- Keeps rain and dust out of a robot's battery bay, IP53.
- The opening is 160 × 610 mm with 8 mm corners, in a flat painted steel frame.
- The lid is flat 2 mm aluminium, 190 × 636 mm with 10 mm corners.
- Fourteen M4 screws hold the lid: six along each long side at x = ±87.5, 116 mm apart and centred, and one at each end at y = ±311, all from the opening's centre.
- Round spacers, 8 mm across and 2 mm high, sit on the screws and fix the gap between lid and frame.
- The lid comes off for service and must go back on without sealant.
- 150 a year.

The thin lid spans 116 mm between screws, so the seal has to be soft or the lid will bow up between them. Closed-cell foam closes at low pressure and takes up no water.

I use 3 mm sheet. The spacers stop the lid at 2 mm, so the foam is squeezed by a third however hard a screw is tightened.

The ring follows the opening and the lid's edge, which gives 15 mm of land along the sides and 13 mm at the ends. The 8 mm holes fit round the spacers and leave at least 2 mm of foam on the inner side. The ring is cut in one piece, so no joint can leak. A self-adhesive back holds it to the lid when that is lifted off.

The part in FreeCAD (millimetres):

```python
"""Hatch gasket."""

import FreeCAD as App
import Part
from FreeCAD import Vector

FOAM_T = 3
SPACER_D = {4: 8, 5: 10}
OPENING_X = 80
OPENING_Y = 305
HATCH_X = 95
HATCH_Y = 318
HATCH_SCREWS = [(x, y) for x in (-87.5, 87.5) for y in range(-290, 291, 116)] + [(0, -311), (0, 311)]


def rounded_plate(x, y, height, radius):
    box = Part.makeBox(2 * x, 2 * y, height, Vector(-x, -y, 0))
    uprights = [e for e in box.Edges if abs(e.CenterOfMass.z - height / 2) < 1e-6]
    return box.makeFillet(radius, uprights)


def circles(d, spots, height):
    return [Part.makeCylinder(d / 2, height, Vector(x, y, 0)) for x, y in spots]


t = FOAM_T
hole = SPACER_D[4]
opening = True

sheet = rounded_plate(HATCH_X, HATCH_Y, t, 10)
sheet = sheet.cut(circles(hole, HATCH_SCREWS, t))
if opening:
    sheet = sheet.cut(rounded_plate(OPENING_X, OPENING_Y, t, 8))

result = sheet
Part.show(result)
```
